Datum: the lower end of the cap when closed, z 0.

- Job: close a polypropylene cryotube and keep it tight through freezing, even if it backs off slightly.
- Neck: three-start round thread, 6.8 mm x 0.75 pitch, 0.25 deep; rim at z 3.7; bore 5.1 +0.025/-0.05 mm, opening to 5.3 over its top 0.3 mm. An 8 mm collar lies at z -0.15.
- Neighbouring caps stand at 9 mm pitch, and each may lean 0.38 mm at the top.
- A lid's ceiling is at z 7.8.
- Driven from above by a capper's bit, made to suit, at up to 80 N mm, or by fingers.
- Touches samples with DMSO. Sees -196 to 121 C and gamma sterilising.
- Cost is tight: 9.6 million a year.

At this volume every extra piece counts, so the seal is part of the cap. Medical PP matches the neck's shrinkage and withstands the samples. Injection moulding with an unscrewing core forms thread and lip without a parting line on the seal.

- The lip hangs 1.5 mm below a hollow plug and thins from about 0.45 to 0.25 mm, so it yields before the neck does. Its crest, 5.2 +0.05/-0.025 mm, is 0.05 to 0.2 mm tight in any bore.
- The crest stays in the parallel bore for the last 1.55 mm, about 250 degrees of turn. Then the roof lands on the rim and stops the cap.
- The outside is 8 mm: 0.6 mm of wall over the thread, and 0.24 mm left between two caps that lean together.
- An eight-point socket, 2.4 mm deep with a 0.5 mm lead-in, takes the bit. Eight flutes for fingers lie between its points and above the thread, where the wall is thick.
- At 6.8 mm high, the cap clears the lid by 1 mm.

The model, in build123d:

```python
"""Cap."""

from math import radians, tan
from build123d import *

DRAFT = 0.5
LEAN = tan(radians(DRAFT))
CAP_D = 8
CAP_H = 6.8
NECK_H = 3.7
THREAD_DEPTH = 0.25
THREAD_WALL = 0.6
THREAD_D = CAP_D - 2 * THREAD_WALL
BORE_D = THREAD_D - 2 * (THREAD_DEPTH + THREAD_WALL)
FLUTES, FLUTE_W, FLUTE_DEPTH, FLUTE_L = 8, 1.2, 0.4, 2.4
SOCKET_D, STAR_D, SPLINE_D, SOCKET_DEPTH, CUP_D = 5.2, 6.5, 1.5, 2.4, 4.6
BIT_LEAD_D, BIT_LEAD_H = 5.8, 0.5  # lead-in for a capper's bit
CUP_END_D, CUP_Z, PLUG_FLOOR, PLUG_PLAY = 3.5, 3.6, 0.6, 0.05
LIP_Z, LIP_ROOT_T, LIP_TIP_T, LIP_NOSE, LIP_LAND = 1.5, 0.45, 0.25, 0.35, 0.2  # springy ring under the plug
SEAL_PRESS = 0.1  # of the lip in the neck's parallel bore, on the diameter


def level(z):
    return Plane.XY.offset(z)


def block(length, width, z0, z1, taper=DRAFT, corner=0):
    """A drafted block. Its sizes hold at z0; a positive taper narrows it toward z1."""
    with BuildPart() as drafted:
        with BuildSketch(level(z0)) as outline:
            Rectangle(length, width)
            if corner:
                fillet(outline.vertices(), corner)
        extrude(amount=z1 - z0)
        draft(drafted.faces().sort_by(Axis.Z)[1:-1], level(z0), taper if z1 > z0 else -taper)
    return drafted.part


socket_z, plug_z = CAP_H - SOCKET_DEPTH, CUP_Z - PLUG_FLOOR
plug_r, crest_r = (BORE_D - PLUG_PLAY) / 2, (BORE_D + SEAL_PRESS) / 2
with BuildPart() as cap:
    # The lip seals in the bore; further on the roof lands on the rim, stops the cap and seals again
    with BuildSketch(Plane.XZ) as section:
        Polygon((0, plug_z), (plug_r - LIP_ROOT_T, plug_z), (plug_r - PLUG_PLAY - LIP_TIP_T, LIP_Z), (plug_r - PLUG_PLAY, LIP_Z),
                (crest_r, LIP_Z + LIP_NOSE), (crest_r, LIP_Z + LIP_NOSE + LIP_LAND), (plug_r, plug_z), (plug_r, NECK_H),
                (THREAD_D / 2, NECK_H), (THREAD_D / 2, 0), (CAP_D / 2, 0), (CAP_D / 2, CAP_H),
                (BIT_LEAD_D / 2, CAP_H), (SOCKET_D / 2 + (SOCKET_DEPTH - BIT_LEAD_H) * LEAN, CAP_H - BIT_LEAD_H), (SOCKET_D / 2, socket_z),
                (CUP_D / 2, socket_z), (CUP_END_D / 2, CUP_Z), (0, CUP_Z), align=None)
        for corner in ((THREAD_D / 2, NECK_H), (plug_r - LIP_ROOT_T, plug_z)):
            fillet(section.vertices().sort_by_distance(corner)[0], THREAD_DEPTH)
    revolve(axis=Axis.Z)
    # Star socket, and a flute between each two of its points
    with BuildSketch(level(CAP_H)):
        with PolarLocations((STAR_D - SPLINE_D) / 2, FLUTES):
            Circle(SPLINE_D / 2)
    extrude(amount=-SOCKET_DEPTH, taper=2.5, mode=Mode.SUBTRACT)
    with PolarLocations(CAP_D / 2, FLUTES, start_angle=180 / FLUTES):
        add(block(2 * FLUTE_DEPTH, FLUTE_W, CAP_H, CAP_H - FLUTE_L, 2 * DRAFT, corner=0.3), mode=Mode.SUBTRACT)

result = cap.part
```
